- Houses the supply terminals of a drum motor, on the end of its fixed hollow shaft.
- Datum: the shaft's axis and the box's back face, z = 0, outward positive.
- Shaft: 24.95 mm across to z = 20, then 21.95 mm to z = 28, where six leads come out. A groove of 19 mm floor, from z = 24 to 26.65, holds a 19 x 2 O-ring. A part groove centred on z = 16 takes the 5.5 mm dog of an M8 x 12 set screw, which limits and locks the box's turning.
- A retaining collar behind the box needs an M4 thread 19.5 mm from the axis.
- Terminal board 32 x 50 x 14 mm, two M4 screws 18 mm apart. Wires need about 17 mm above it.
- Two M4 earth screws.
- Conduit: 1/2-14 NPT, from the side.
- Cover with four M5 bolts on an 89 mm circle, and a 1.2 mm gasket. Its spigot, 78.6 mm across and 3 mm long, enters the box's mouth, and is to leave the gasket a gap of 1 mm.
- Nothing may reach over 85 mm from the shaft's axis.
- IP66, daily wash-down. 600 a year.

With the shaft in the middle and the board beside it, the bore would have to be about 105 mm. I set the shaft 26 mm off the box's centre, and a 76 mm bore holds both. The outside is 100 mm and reaches 76 mm from the shaft.

The box is turned from stainless steel 304 bar, so it has no seams to clean or seal. The 12 mm wall gives the conduit's taper thread its length and holds the cover's M5 threads.

The floor is 28 mm thick, because it is also the bearing on the shaft: a 25 mm bore, then 22 mm for the O-ring. The gap there is 1.5 mm, so the 2 mm ring is squeezed by 25%. The bore narrows by a taper beyond the set screw's hole, so the ring passes that edge without touching it. The screw enters where the shaft lies nearest the outside.

At the mouth a 79 mm step, 2 mm deep, lets the cover seat metal to metal, which earths it. All M4 holes are blind.

CAD program (OpenSCAD, mm):

```openscad
// Junction box. The origin is the box's own centre, on its back face; the shaft's axis is at x = -BOX_OFFSET.

$fn = 96;
eps = 0.01;

M4 = 4;
M5 = 5;
COLLAR_REACH = 19.5;
BOX_SEAT = 25;
O_RING_BORE = 22;
O_RING_LEAD = [20.4, 23];  // the seat narrows beyond the set screw's hole, so that the ring isn't cut
BOX_D = 100;
BOX_L = 67;
BOX_OFFSET = 26;
// the cover seats on the step, metal to metal, and is earthed by it
BOX_BORE = 76;
BOX_MOUTH = 79;
BOX_FLOOR = 28;
BOX_CHAMFER = 0.5;
PORT_D = 21.3;
PORT_TAPER = 1 / 16;
PORT_SINK = 23;
PORT_Z = 46;
SET_SCREW_D = 8;
SET_SCREW_L = 12;
SET_SCREW_Z = 16;
COVER_BOLTS = 4;
COVER_CIRCLE = 89;
COVER_SPIGOT = 2;
COVER_TAP = 10;
COVER_DRILL = 13;
BOARD_X = 4;
BOARD_SCREWS = 18;
EARTH_AT = [-18, 25];
SUPPLY_EARTH_AT = [-18, -25];
BOX_TAP = 8.5;
BOX_DRILL = 10;

BOARD_HOLES = [for (side = [-1, 1]) [BOARD_X, side * BOARD_SCREWS / 2]];
COLLAR_HOLE = [-BOX_OFFSET - COLLAR_REACH, 0];
PORT_L = (BOX_D - BOX_BORE) / 2 + 3;

// A blind tapped hole, down from z = 0.
module tapped(d, tap, drill) {
    core = (d == M4 ? 3.3 : 4.2) / 2;
    rotate_extrude()
        polygon([
            [0, -drill - 0.6 * core],
            [core, -drill],
            [core, -tap],
            [d / 2, -tap],
            [d / 2, eps],
            [0, eps]
        ]);
}

module body() {
    c = BOX_CHAMFER;
    rotate_extrude($fn = 192)
        polygon([
            [0, 0],
            [BOX_D / 2 - c, 0],
            [BOX_D / 2, c],
            [BOX_D / 2, BOX_L],
            [BOX_MOUTH / 2 + c, BOX_L],
            [BOX_MOUTH / 2, BOX_L - c],
            [BOX_MOUTH / 2, BOX_L - COVER_SPIGOT],
            [BOX_BORE / 2, BOX_L - COVER_SPIGOT],
            [BOX_BORE / 2, BOX_FLOOR],
            [0, BOX_FLOOR]
        ]);
}

module seat() {
    c = BOX_CHAMFER;
    rotate_extrude()
        polygon([
            [0, -eps],
            [BOX_SEAT / 2 + c + eps, -eps],
            [BOX_SEAT / 2, c],
            [BOX_SEAT / 2, O_RING_LEAD[0]],
            [O_RING_BORE / 2, O_RING_LEAD[1]],
            [O_RING_BORE / 2, BOX_FLOOR + eps],
            [0, BOX_FLOOR + eps]
        ]);
}

// A tapered port with a countersunk mouth, down from z = 0.
module port() {
    translate([0, 0, -PORT_L])
        cylinder(h = PORT_L, r1 = (PORT_D - PORT_TAPER * PORT_L) / 2, r2 = PORT_D / 2);
    translate([0, 0, -PORT_SINK / 2])
        cylinder(h = PORT_SINK / 2 + eps, r1 = 0, r2 = PORT_SINK / 2 + eps);
}

difference() {
    body();

    translate([-BOX_OFFSET, 0, 0])
        seat();

    translate([BOX_D / 2, 0, PORT_Z])
        rotate([0, 90, 0])
            port();

    // set screw
    translate([-BOX_D / 2 - eps, 0, SET_SCREW_Z])
        rotate([0, 90, 0])
            cylinder(h = 2 * SET_SCREW_L + eps, d = SET_SCREW_D);

    // cover bolts
    for (k = [0 : COVER_BOLTS - 1])
        rotate([0, 0, 45 + 360 * k / COVER_BOLTS])
            translate([COVER_CIRCLE / 2, 0, BOX_L])
                tapped(M5, COVER_TAP, COVER_DRILL);

    // board and earth screws
    for (p = concat(BOARD_HOLES, [EARTH_AT, SUPPLY_EARTH_AT]))
        translate([p[0], p[1], BOX_FLOOR])
            tapped(M4, BOX_TAP, BOX_DRILL);

    // collar screw, from below
    translate([COLLAR_HOLE[0], COLLAR_HOLE[1], 0])
        rotate([180, 0, 0])
            tapped(M4, BOX_TAP, BOX_DRILL);
}
```
